- One of a pair that carries a flow meter between two pumps under a drone's spray tank.
- Datum: pump's axis, on the outer face of the pump's flange; x forward.
- Pump: M4 screws at x −22, 22 mm above and below the axis. Its motor, 52 mm across, sticks out through this plane.
- Meter: its side face lies in the same plane, with M4 threads at x −76 and −88, level with the axis.
- Load: half of a 150 g meter, plus the push of a short hose; vibration in flight.
- Drips of farm chemicals.
- 40,000 a year, left and right alike.

Both faces to be joined lie in one plane, so the bracket can stay flat: pierced and blanked in one stroke, with no bend. Being symmetrical, it serves either side. Stainless 304 needs no paint where chemicals drip.

Two prongs reach to the pump's rear screws, so it needs no fixings of its own there. Between them the edge is cut back to clear the 26 mm radius of the motor by about 0.7 mm. A tail 16 mm wide runs back to the meter's two screws.

The meter's weight acts in the sheet's own plane, where even 1.21 mm is stiff: 0.74 N at 60 mm gives 44 N mm, under 1 MPa in the tail. Sideways the sheet is thin, and the second bracket doesn't brace it: both bend together, like a pair of leaf springs. They are strong enough: 5 g on the meter, 7.4 N, moves it by about 0.1 mm over the 54 mm between the screws, at some 25 MPa. But the meter would swing on them at about 110 Hz, and the pumps turn 133 times a second; so run the pumps through their speeds on the first drone, and see that the meter stays quiet.

The part in build123d (millimetres):

```python
"""Meter bracket. A fork under a pump's two rear screws; its tail carries the flow meter. The outer face of the pump's flange is at z = 28 here."""

from math import acos, radians, sin, tan
from build123d import *

CUT = Mode.SUBTRACT
ASIDE = Mode.PRIVATE
HERE = Location()
SIDE_VIEW = Location(Plane.XZ)  # sketch x, z; height toward -y
CLEAR = {3: 3.4, 4: 4.5, 5: 5.5, 6: 6.6, 8: 9}
PUMP_X = 93
PUMP_SCREW = 22
PUMP_RIM = 22
PLATE_T = 2.5
PUMP_FLANGE = 3.5
METER_X = 11
METER_SCREW = 6
STAY_T, STAY_END = 1.21, METER_X - PUMP_X - 12
STAY_PLAN = [(STAY_END, 8, 3), (-37, 8, 3), (-27, 27, 3), (-17, 27, 3), (-17, 21, 1), (-27, 10, 3)]
STAY_SCREWS = [(METER_X - PUMP_X + x, 0) for x in (-METER_SCREW, METER_SCREW)]


def both(half):
    """A closed outline from its half on the +y side."""
    return [*half, *((x, -y, *r) for x, y, *r in reversed(half))]


def four(x, y):
    return [(x, y), (-x, y), (-x, -y), (x, -y)]


def trace(corners, closed=True):
    """Lines through corners (x, y, radius), with an arc at each corner that has a radius."""
    spots, runs = [Vector(c[0], c[1]) for c in corners], []
    for k, (p, corner) in enumerate(zip(spots, corners)):
        r = corner[2] if len(corner) > 2 and (closed or 0 < k < len(spots) - 1) else 0
        if r:
            a, b = (spots[k - 1] - p).normalized(), (spots[(k + 1) % len(spots)] - p).normalized()
            half = acos(a.dot(b)) / 2
            runs.append([p + a * (r / tan(half)), p + (a + b).normalized() * (r / sin(half) - r), p + b * (r / tan(half))])
        else:
            runs.append([p])
    edges = []
    for run, following in zip(runs, runs[1:] + runs[:closed]):
        edges += [Edge.make_three_point_arc(*run)] if len(run) == 3 else []
        edges += [Edge.make_line(run[-1], following[0])] if (run[-1] - following[0]).length > 1e-6 else []
    return Wire(edges)


def sketch(corners, z=0, at=HERE):
    return at * Pos(0, 0, z) * Face(trace(corners))


def inset(corners, by):
    """The outline with its edges moved inward, all by one distance or each by its own."""
    spots = [Vector(c[0], c[1]) for c in corners]
    pairs = list(zip(spots, spots[1:] + spots[:1]))
    hand = 1 if sum(a.cross(b).Z for a, b in pairs) > 0 else -1
    inward = [Vector(a.Y - b.Y, b.X - a.X).normalized() * hand for a, b in pairs]
    by, moved = by if isinstance(by, list) else [by] * len(spots), []
    for k, (x, y, *r) in enumerate(corners):
        a, b = inward[k - 1], inward[k]
        turn = a.cross(b).Z
        radius = max(r[0] - by[k] * (1 if turn * hand > 0 else -1), 0.3) if r and r[0] else 0
        moved.append((x + (by[k - 1] * b.Y - by[k] * a.Y) / turn, y + (by[k] * a.X - by[k - 1] * b.X) / turn, radius))
    return moved


def stack(levels, at=HERE, mode=Mode.ADD):
    """A loft through (height, outline) sections."""
    return loft([sketch(outline, z, at) for z, outline in levels], ruled=True, mode=mode)


def pad(outline, z0, z1, draft=0, at=HERE, mode=Mode.ADD, edge=0):
    """An extrusion that narrows from z0 toward z1 by its draft; edge rounds the far end."""
    if draft:
        solid = stack([(z0, outline), (z1, inset(outline, abs(z1 - z0) * tan(radians(draft))))], mode=ASIDE).solid()
    else:
        solid = extrude(sketch(outline, z0), z1 - z0, dir=(0, 0, 1), mode=ASIDE).solid()
    if edge:
        solid = solid.fillet(edge, solid.edges().group_by(Axis.Z)[-(z1 > z0)])
    return feature(at * solid, mode)


def spin(profile, at=HERE, mode=Mode.ADD):
    """A revolve of (radius, height) corners about z."""
    return feature(at * revolve(sketch(profile, at=SIDE_VIEW), Axis.Z, mode=ASIDE).solid(), mode)


def posts(spots, d, z0, z1, draft=0, at=HERE, mode=Mode.ADD, edge=0):
    """Round bosses or cored holes, d across at z0; edge rounds that end."""
    one = spin([(0, z0), (d / 2, z0, edge), (d / 2 - abs(z1 - z0) * tan(radians(draft)), z1), (0, z1)], mode=ASIDE)
    return feature([at * Pos(x, y) * one for x, y, *_ in spots], mode)


def feature(shape, mode):
    if mode != ASIDE:
        add(shape, mode=mode)
    return shape


PUMP_SCREWS = four(PUMP_SCREW, PUMP_SCREW)
PUMP_FACE = PUMP_RIM + PLATE_T

seat = PUMP_FACE + PUMP_FLANGE
with BuildPart() as p:
    pad(both(STAY_PLAN), seat, seat + STAY_T)
    posts([*PUMP_SCREWS[1:3], *STAY_SCREWS], CLEAR[4], seat, seat + STAY_T, mode=CUT)

result = p.part
```
